The rear of a robot's elbow housing is open for wiring and needs a removable cover. Coordinates lie in the plane of the opening's rim: x up from its lower end, y across.

The rim's outline runs through (0, 0), (1, −38), (61, −74), (190, −74), (231, −36), (232, 0), (231, 36), (190, 76), (16, 76) and (2, 60), with rounded corners. M4 threads, 9 deep, lie at (12, −32), (44, −56), (11, 44), (222, −28) and (222, 28). A soft foam gasket, 3 mm thick, lies on the rim and should be squeezed by about a third.

Behind the opening, wires and plugs rise to 45 mm above the rim, between x 90 and 160.

Fitters open it to unplug the forearm. Coolant mist, IP54. 800 covers a year.

The shape is a closed dome with five sunk screw seats. At 800 a year moulding pays, because seats, holes and finish come out of the tool together. I use flame-retardant ABS, since live wiring lies behind it.

The dome rises 57 mm with a 3 mm wall, so at its middle about 54 mm are free above the rim, where the wires need 45. Its sides lean in from the rim all the way up, which gives the draft to leave the tool.

Soft foam cannot set its own squeeze. Each screw therefore stands on a foot 7.6 mm across that rests on the metal, while the rim stops 2 mm above it. The foam is pressed from 3 to 2 mm as long as the feet are not crushed, so the screws are tightened to 0.5 N m and no more. That gives about 625 N each, or 28 MPa under a 7 mm head on a 4.5 mm hole, and ABS yields near 40 MPa. The 3 N m that is usual for M4 in metal would give 166 MPa and crush them.

The heads sit in notches with a 3 mm floor, so M4 × 10 screws reach 7 mm into the housing. A boss behind each notch keeps the wall closed.

The model, in build123d:

```python
"""Elbow cap."""

import math
from collections import namedtuple
from functools import cache
from build123d import *

def both_sides(*points):
    return [(x, side * y) for x, y in points for side in (1, -1)]


def facing(way, x=0.0, y=0.0, z=0.0):
    """The plane through a point that looks along +X, -Y and so on."""
    normal = [float(way[0] + "1") * (way[1] == axis) for axis in "XYZ"]
    return Plane((x, y, z), x_dir=(0, 1, 0) if way[1] == "X" else (1, 0, 0), z_dir=normal)


Holes = namedtuple("Holes", "plane points d depth kind through", defaults=("drill", False))
STOCK = 3  # on cast faces that are machined
DRAFT = 1.5
SLOPE = math.tan(math.radians(DRAFT))
SHELL = 3  # wall of the moulded covers
FOAM_GAP = 2
COVER_FOOT = 7.6
ELBOW_NOSE = 148
ELBOW_ROWS = [(-124, 64, 29, 238, 38, 74, 61, 42, 36, 76, 16, 60, 7), (-94, 47, 57, 225, 42, 74, 80, 32, 38, 76, 14, 62, 8),
              (-32, 0, 85, 217, 44, 74, 128, 32, 36, 75, 14, 62, 10),
              (50, -10, 108, 211, 42, 73, 143, 35, 33, 73, 24, 52, 13), (105, 33, 126, 206, 32, 69, 102, 38, 28, 68, 42, 34, 17),
              (127, 63, 138, 202, 27, 63, 56, 36, 26, 63, 42, 27, 22),
              (ELBOW_NOSE + STOCK, 80.5, ELBOW_NOSE + STOCK, 199.5, 24.6, 59.5, 34.9, 34.9, 24.6, 59.5, 34.9, 24.6, 24)]
RIM_FOOT, RIM_HEAD = Vector(ELBOW_ROWS[0][0], 0, ELBOW_ROWS[0][1]), Vector(ELBOW_ROWS[0][2], 0, ELBOW_ROWS[0][3])
ELBOW_RIM = Plane(RIM_FOOT, x_dir=RIM_HEAD - RIM_FOOT, z_dir=(RIM_HEAD - RIM_FOOT).cross(Vector(0, 1, 0)))
CAP_HOLES = Holes(ELBOW_RIM, [(12, -32), (44, -56), (11, 44), (222, -28), (222, 28)], 4, 9, "tap")
CAP_ROWS = [(0, 0, 0, 0), (20, 22, 21, 3), (40, 50, 50, 8), (52, 78, 80, 15), (57, 102, 104, 27)]  # height; drawn in at the foot, the head and the sides
OVAL_SCREWS = both_sides((-195, 41), (-122, 51.5), (-28, 52)) + [(52.5, 0)]


def rounded(corners, at=Plane.XY):
    """A closed outline through corners (x, y, before, after), each rounded over these lengths of its two sides."""
    points = [Vector(c[0], c[1]) for c in corners]
    before, after = [c[2] if len(c) > 2 else 0 for c in corners], [c[-1] if len(c) > 2 else 0 for c in corners]
    sides = []
    for k, start in enumerate(points):
        n = (k + 1) % len(points)
        run = points[n] - start
        share = min(1, 0.96 * run.length / max(after[k] + before[n], 1e-9))
        sides.append((start + run.normalized() * after[k] * share, points[n] - run.normalized() * before[n] * share))
    edges = []
    for k, (start, end) in enumerate(sides):
        if before[k]:
            turn = (points[k] - sides[k - 1][1]).get_angle(start - points[k])
            edges.append(Edge.make_bezier(sides[k - 1][1], points[k], start, weights=[1, math.cos(math.radians(turn / 2)), 1]))
        edges.append(Edge.make_line(start, end))
    return at * Wire(edges)


def flowing(rows, count):
    """Rows at even steps, on curves that pass through the given ones without overshooting them."""
    steps = [math.dist(a[:4], b[:4]) for a, b in zip(rows, rows[1:])]
    rates = [[(v - u) / h for u, v in zip(a, b)] for a, b, h in zip(rows, rows[1:], steps)]
    slopes = [rates[0], *([2 * p * q / (p + q) if p * q > 0 else 0 for p, q in zip(a, b)] for a, b in zip(rates, rates[1:])), rates[-1]]
    out = []
    for i in range(count):
        s, k = i * sum(steps) / (count - 1), 0
        while k < len(steps) - 1 and s > steps[k]:
            s, k = s - steps[k], k + 1
        t, h = s / steps[k], steps[k]
        out.append([(1 + 2 * t) * (1 - t) ** 2 * a + t * (1 - t) ** 2 * h * p + t * t * (3 - 2 * t) * b + t * t * (t - 1) * h * q
                    for a, b, p, q in zip(rows[k], rows[k + 1], slopes[k], slopes[k + 1])])
    return out


def turned(profile, at=Plane.XY):
    """A solid of revolution about the plane's normal, through corners (radius, height, rounding)."""
    return at * Solid.revolve(Face(rounded(profile, Plane.XZ)), 360, Axis.Z)


def elbow_corners(length, near_foot, near, crease, brow, roof, far, far_crease, far_foot, radius, foot=0.0, head=0.0, side=0.0, lift=0.0):
    """The ten corners of a section, from its foot along x; foot, head and side draw it in, and lift raises its floor alone."""
    top, scale = length - head, (length - head - foot) / length
    soft = max(radius - side / 3, 4)
    return [(foot + lift, 0), (foot + lift + SLOPE * near_foot, side / 2 - near_foot, soft), (foot + crease * scale, side - near, soft),
            (top - brow * scale, side - near, soft), (top - SLOPE * roof, side / 2 - roof, soft),
            (top, 0), (top - SLOPE * roof, roof - side / 2, soft), (top - brow * scale, far - side, soft),
            (foot + far_crease * scale, far - side, soft), (foot + lift + SLOPE * far_foot, far_foot - side / 2, soft)]


CAP_FEET, OVAL_FEET = ([facing("+Z", x, y) for x, y in points] for points in (CAP_HOLES.points, OVAL_SCREWS))


def notched(outside, inside, screws):
    """The two forms with a notch for each screw head, a boss behind it and a hole through its floor."""
    with BuildPart() as outer:
        add(outside)
        add([turned([(0, SHELL), (4.5, SHELL), (6.5, 75), (0, 75)], at) for at in screws], mode=Mode.SUBTRACT)
    with BuildPart() as inner:
        add(inside)
        add([turned([(0, -12), (6.6, -12), (8.9, 75), (0, 75)], at) for at in screws], mode=Mode.SUBTRACT)
    return outer.part, inner.part, [turned([(0, -2), (2.4, -2), (2.25, SHELL), (0, SHELL)], at) for at in screws]


def cap_form(wall):
    length = (RIM_HEAD - RIM_FOOT).length
    rows = [(-6, -6, -6, -0.6)] + CAP_ROWS
    return Solid.make_loft([rounded(elbow_corners(length, *ELBOW_ROWS[0][4:], foot + 0.4 * wall, head + 0.4 * wall, side + 0.85 * wall),
                                    Plane.XY.offset(z - wall))
                            for z, foot, head, side in flowing(rows, 9)])


@cache
def elbow_cap_forms():
    return notched(cap_form(0), cap_form(SHELL), CAP_FEET)


def above_rim(lift=0.0):
    return Solid.make_box(700, 400, 150, Plane((-350, -200, lift)))


def on_feet(above, screws):
    """The room that a cover may fill: all that lies over its gasket, and its feet."""
    return above(FOAM_GAP) + [turned([(0, 0), (COVER_FOOT / 2, 0), (COVER_FOOT / 2 + 0.1, SHELL), (0, SHELL)], at) for at in screws]


forms = elbow_cap_forms()
above = on_feet(above_rim, CAP_FEET)

outside, inside, pins = forms
with BuildPart() as shell:
    add(outside)
    add(above, mode=Mode.INTERSECT)
    add(inside, mode=Mode.SUBTRACT)
    add(pins, mode=Mode.SUBTRACT)

result = shell.part
```
